Right half of a walking toy's gearbox, which carries motor, gears and both hips.

Datum: hip axis in the joint plane; x right, y back, z up, in mm. Places are (y, z).

- Left half: Ø4.36 sockets, 1.2 deep, at (−4.2, 9.5), (10.4, 8.5), (2, 76.9). Its 2.3 × 8 tapping screws reach x 5.3.
- Hip rod Ø4 at (0, 0); the leg starts at x 13.5. Link rod Ø3 at (12, 0).
- Crank journal Ø5.4 at (0, 24), 74 rpm; its web starts at x 11.3.
- Ø2 gear shafts at (1.05, 34.95) and (2.04, 45.15), ending at x 9; another at (2.04, 55.9) ends at x −1, its wheel at x −3.9. The gears on the first two end at x 3.4 and x −0.3.
- Motor at (2.04, 64.9): can 20.1 × 15.1, face at x 1.6, boss Ø6.15.
- Button switch 6 × 6 × 3.5, back at (−10.85, 15.2).
- Back up the speaker (−11.5, 42), slide switch (20, 14.5) and nut (25.4, 26.4).
- Battery box from y 14.2, above z 34.
- The torso holds the gearbox: shelf at z −6.2; ribs at y −10.9 (z 4.5 to 8.5), y 17.1 (z −2 to 4), x 11.15 (z 46 to 52, from y 9) and z 74.4 (from y 8).
- Worst loads: hip 155 N at x 17, crank 125 N at x 15.
- 100,000 yearly.

This ABS moulding carries the motor and one end of every shaft. The rim is 1.1 mm thick and the side wall 1.3.

The motor sits in a 9.4 mm deep pocket, and its boss is pressed into a bore 0.04 mm tight, which centres the pinion. The first gear's shaft, if it ran on, would pass 0.45 mm below the motor, too little for a wall. So that shaft is short, and a Ø4.4 boss reaches 3.6 mm across the joint to hold it.

Bosses inside the wall lengthen the bearings. The crank's bore is Ø5.6 and bears over 2.4 mm, about x 9.5. The load hangs outside it and the other bearing is 19 mm away, so it takes 125 × 24.5/19 = 161 N, or 161/(5.4 × 2.4) = 12 MPa. The hip boss runs out to x 13.3, 0.2 mm from the leg, and guides the rod over 4.7 mm.

Three spigots enter the left half's sockets and take tapping screws. Outside, a cradle holds the button switch, and short ribs back the speaker, slide switch and nut.

CAD program (CadQuery, mm):

```python
"""Gearbox right. In the finished part x runs back, y up and z to the toy's left; the hip axis is at x = -3, y = 130, and the joint plane is z = 0."""

import math
import cadquery as cq

WALL = 1.3
RIB = 1.1
CORE = 0.6
ROUND = WALL / 2  # the radius in the corners between walls
PILOT = 1.85
BOSS, SPIGOT, SPIGOT_LONG = 4.8, 4.2, 1.2  # a boss's spigot enters the end of the screw well's tube
PIN = 2
PLAY = 0.2
SLIP = 0.1
TIGHT = 0.04
LEG_X = 27.5
HIP_Y = -3
HIP_Z = 130
LINK_Y = 9
CRANK_RISE = 24
HIP = (HIP_Y, HIP_Z)
LINK_TOP = (LINK_Y, HIP_Z)
CRANK = (HIP_Y, HIP_Z + CRANK_RISE)
HIP_ROD = 4
LINK_ROD = 3


def slope(degrees):
    return math.tan(math.radians(degrees))


def polar(radius, degrees, about=(0, 0)):
    return about[0] + radius * math.cos(math.radians(degrees)), about[1] + radius * math.sin(math.radians(degrees))


def inside(outline, by):
    """The counterclockwise outline drawn in by that much."""
    points = [cq.Vector(*p) for p in outline]
    sides = [cq.Vector(a.y - b.y, b.x - a.x).normalized() for a, b in zip(points, points[1:] + points[:1])]
    return [(p + (a + b) * (by / (1 + a.dot(b)))).toTuple()[:2] for p, a, b in zip(points, sides[-1:] + sides, sides)]


def prism(outline, z0, z1, draft):
    """The outline extruded from z0 to z1; it narrows on its way by the draft."""
    return (
        cq.Workplane("XY", origin=(0, 0, z0))
        .polyline(outline).close()
        .workplane(offset=z1 - z0)
        .polyline(inside(outline, (z1 - z0) * slope(draft))).close()
        .loft(ruled=True)
    )


def pad(x0, x1, y0, y1, z0, z1, draft):
    """A rectangular rib, pad or pocket."""
    return prism([(x0, y0), (x1, y0), (x1, y1), (x0, y1)], z0, z1, draft)


def post(at, d, z0, z1, draft=0.0):
    """A boss, pin or hole that is d across at z0, and narrows toward z1 by the draft."""
    long = z1 - z0
    if draft:
        solid = cq.Solid.makeCone(d / 2, d / 2 - long * slope(draft), long)
    else:
        solid = cq.Solid.makeCylinder(d / 2, long)
    plane = cq.Plane(origin=(*at, z0), xDir=(0.6, 0.8, 0), normal=(0, 0, 1))
    return cq.Workplane(obj=solid.moved(plane.location))


LEVER_LOW = 11.2
LEVER_THICK = 2.8
MODULE = 0.5
STAGES = ((8, 28), (10, 33), (10, 31), (10, 34))  # pinion and wheel from the motor on: 122 to 1
LINES_OF_CENTRES = (90, 90, 84.5, 84.5)  # from each wheel up to its pinion
AXES = [CRANK]
for (pinion, wheel), way in zip(STAGES[::-1], LINES_OF_CENTRES[::-1]):
    AXES = [polar(MODULE * (pinion + wheel) / 2, way, AXES[0]), *AXES]
MOTOR, FIRST, SECOND, THIRD = AXES[:4]
WHEEL_Z = (3.9, 6.6, 0.6, -2.4)  # where each wheel's face begins
CASE = [(-9, 124), (14, 124), (14, 143), (10.85, 147), (10.85, 204.3), (-12.8, 204.3), (-12.8, 166), (-13.8, 162), (-13.8, 134)]
CASE_HALF, END_PLAY = 11, 0.3
CASE_IN = CASE_HALF - WALL
CASE_SCREWS, CASE_EAR = [(-7.2, 139.5), (7.4, 138.5)], (-1, 206.9)
MOTOR_FACE = -1.6
MOTOR_D = 20.1
MOTOR_FLATS = 15.1
MOTOR_BOSS = 6.15
SHAFT_END, LONG_SHAFT, SHORT_SHAFT = 11, 20, 10
JOURNAL_D = 5.4
HIP_BOSS, HIP_FACE = 6.6, LEG_X - LEVER_LOW - LEVER_THICK - PLAY  # the legs run against these bosses
BUTTON_Z = 145.2
KEY_BACK = -13.85
KEY_WIDE = 6
KEY_DEEP = 3.5
KEY_STEM = 3.5
SWITCH_Z = 146.6
SWITCH_FACE = 22
SWITCH = (11.6, 5.8, 5)
SPEAKER_Z = 172
SPEAKER_FACE = -19.5
SPEAKER_DEEP = 5
DOOR_SCREW = (0, 158.6)
NUT_BACK = 22.4


def motor_outline(work, grow):
    """The motor's round can with its two flats, drawn on the workplane."""
    r, h = MOTOR_D / 2 + grow, MOTOR_FLATS / 2 + grow
    x = math.sqrt(r**2 - h**2)
    return (
        work.moveTo(-x, -h)
        .lineTo(x, -h)
        .threePointArc((r, 0), (x, h))
        .lineTo(-x, h)
        .threePointArc((-r, 0), (-x, -h))
        .close()
    )


def motor_prism(grow0, z0, grow1, z1):
    start = motor_outline(cq.Workplane("XY", origin=(*MOTOR, z0)), grow0)
    return motor_outline(start.workplane(offset=z1 - z0), grow1).loft(ruled=True)


def motor_pocket():
    """Its round corner clears the drawn edge of the motor's can."""
    pocket = motor_prism(PLAY / 2, -MOTOR_FACE, PLAY / 2 + 11 * slope(CORE), 11 - MOTOR_FACE)
    return pocket.faces("<Z").edges().fillet(ROUND)


def bearing_bore(at, d, z0, z1):
    """A bore from z0 outward, with a lead-in at its outer end, z1."""
    return (
        cq.Workplane("XZ", origin=(*at, 0))
        .polyline([(0, z0), (d / 2, z0), (d / 2, z1 - 0.3), (d / 2 + 0.5, z1 + 0.2), (0, z1 + 0.2)])
        .close()
        .revolve(360, (0, 0), (0, 1))
    )


def motor_corners():
    """What is cored away round the motor's pocket."""
    wall = motor_prism(2.4, 0, 2.2, 13)
    return pad(-20, 20, MOTOR[1] - MOTOR_FLATS / 2, 210, -MOTOR_FACE, 12, -1).cut(wall)


def case_room():
    """On the right the room ends below the motor's pocket."""
    room = prism(inside(CASE, RIB), -1, CASE_IN, 1)
    room = room.cut(pad(-20, 20, MOTOR[1] - MOTOR_FLATS / 2 - WALL, 210, -2, 12, -1))
    return room.edges().fillet(ROUND)


def key_ways():
    """The tactile switch's pocket, with slots for its legs and a seat for its plunger."""
    half, front = KEY_WIDE / 2 + 0.06, KEY_BACK - KEY_DEEP - 0.06
    stem = cq.Plane(origin=(front - 3, BUTTON_Z, 0), xDir=(0, 0, -1), normal=(1, 0, 0))
    return [
        pad(front - 0.04, KEY_BACK + 0.04, BUTTON_Z - half - 0.04, BUTTON_Z + half + 0.04, -1, half, CORE),
        pad(KEY_BACK - 1.1, KEY_BACK + 0.04, BUTTON_Z - 6, BUTTON_Z + 6, -1, 2.7, CORE),
        cq.Workplane(stem).circle(KEY_STEM / 2 + PLAY).extrude(4),
    ]


def case_half():
    """The half is drawn with z pointing to its own outside."""
    ribs = [
        *(post(at, BOSS, -2, 40, -CORE) for at in CASE_SCREWS),
        *(post(at, d + 2.6, CASE_IN - 1.4, 12, -CORE) for at, d in ((HIP, HIP_ROD), (LINK_TOP, LINK_ROD), (CRANK, JOURNAL_D))),
        post(SECOND, 4.6, END_PLAY + 0.3 - WHEEL_Z[2], 12, -CORE),
        post(THIRD, 4.6, END_PLAY + 1 - WHEEL_Z[3], 12, -CORE),
    ]
    room = case_room()
    for rib in ribs:
        room = room.cut(rib)

    half = (
        prism(CASE, 0, CASE_HALF, 1)
        .cut(motor_corners())
        # cradle for the tactile switch
        .union(pad(KEY_BACK - KEY_DEEP - 1.2, -13, BUTTON_Z - 4.3, BUTTON_Z + 4.3, 0, 4.3, 1))
        # backs the slide switch
        .union(pad(11, SWITCH_FACE - SWITCH[2] - 0.05, SWITCH_Z - 2.8, SWITCH_Z - 1.4, 0, 4, 1))
        # backs the speaker
        .union(pad(SPEAKER_FACE + SPEAKER_DEEP + 0.05, -12, SPEAKER_Z - 0.7, SPEAKER_Z + 0.7, 0, 4, 1))
        # backs the door's nut
        .union(pad(10.5, NUT_BACK - 0.1, DOOR_SCREW[1] - 2.8, DOOR_SCREW[1] - 1.6, 0, 2, 1))
        .union(post(HIP, HIP_BOSS, CASE_HALF - 0.5, HIP_FACE, 1))
        .union(post(CASE_EAR, BOSS + 1, 0, 7, 1))
        .union(pad(CASE_EAR[0] - 2.5, CASE_EAR[0] + 2.5, CASE[4][1] - 1, CASE_EAR[1], 0, 6.8, 1))
        .cut(room)
    )
    for way in key_ways():
        half = half.cut(way)

    for at in [*CASE_SCREWS, CASE_EAR]:
        half = half.union(post(at, SPIGOT, -SPIGOT_LONG, 0.6))
    half = half.union(post(FIRST, 4.4, END_PLAY - WHEEL_Z[0], CASE_IN + 0.5, -CORE))

    holes = [
        bearing_bore(CRANK, JOURNAL_D + PLAY, 0, CASE_HALF),
        bearing_bore(HIP, HIP_ROD + SLIP, 0, HIP_FACE),
        bearing_bore(LINK_TOP, LINK_ROD + SLIP, 0, CASE_HALF),
        # pilot holes, cored to the level of the wall
        *(post(at, PILOT, -SPIGOT_LONG - 0.2, CASE_IN - 0.4, CORE) for at in CASE_SCREWS),
        post(CASE_EAR, PILOT, -2, 6, CORE),
        motor_pocket(),
        bearing_bore(MOTOR, MOTOR_BOSS - TIGHT, -1, -MOTOR_FACE),
        post(FIRST, PIN + 0.1, -4, SHORT_SHAFT - SHAFT_END + 0.1, CORE),
        *(post(at, PIN + 0.23, -1, LONG_SHAFT - SHAFT_END + 0.1, CORE) for at in (SECOND, THIRD)),
    ]
    for hole in holes:
        half = half.cut(hole)
    return half


result = case_half().mirror("XY")
```
